We need the axle that holds a road wheel, or a pair of wheels on a rocker, in the track frame of a 444 kg carrier.

Measure from the middle of the frame. Two steel skirts, each 3 thick, have their outer faces 75 to each side, with 20.3 mm holes in line. Between them sit loose sleeves with a 20.2 bore, together 143.5 long. The sleeves must be clamped hard between the skirts so that they never turn. The wheel's bearings sit on them, 49.5 to each side; a rocker's lie farther out.

Worst case, the whole machine rests on one axle: 4.4 kN, shared by the two bearings. The axle has to go in from one side with the wheel already in place, and come out again after years in mud and water. 480 a year.

A plain through axle with a thread at each end can be pushed in from outside, and its nuts draw the skirts onto the sleeves.

Each bearing puts 2.2 kN on it, 24 mm from the skirt's middle: 53 N m, or 67 MPa in a 20 mm bar, without counting the sleeves' help. C45 bears that easily, and zinc plating keeps it removable.

The body is ground to 19.98, so it slides through the 20.2 sleeves. It ends 74 from the middle, 1 mm inside the skirt's outer face. A washer therefore seats on the skirt and never on the axle's shoulder.

Next come a relief 4 long and 16.4 across, so that the thread can run out, and M20 up to 103 from the middle. That is enough for a 3 mm washer and a full lock nut of 24, with 1 mm showing. Chamfers of 1.5 start the nuts. Both ends are alike, so it can't go in the wrong way round.

The model, in OpenSCAD:

```openscad
// Frame axle.

$fn = 96;

FRAME_W = 150;
AXLE_D = 20;
SLIDE_PLAY = 0.02;
FRAME_THREAD = [20, 29, 16.4, 4];  // size, length, relief, run_out
CHAMFER = 1.5;

// A through axle for a fork of this outside width, threaded at both ends.
module axle(width, size, length, relief, run_out) {
    body = width / 2 - 1;
    end = body + length;

    // Half section of the upper end, from the tip down to the body.
    upper = [
        [0, end],
        [size / 2 - CHAMFER, end],
        [size / 2, end - CHAMFER],
        [size / 2, body + run_out],
        [relief / 2, body + run_out],
        [relief / 2, body],
        [(AXLE_D - SLIDE_PLAY) / 2, body]
    ];
    lower = [for (i = [len(upper) - 1 : -1 : 0]) [upper[i][0], -upper[i][1]]];

    rotate_extrude()
        polygon(concat(upper, lower));
}

axle(FRAME_W, FRAME_THREAD[0], FRAME_THREAD[1], FRAME_THREAD[2], FRAME_THREAD[3]);
```
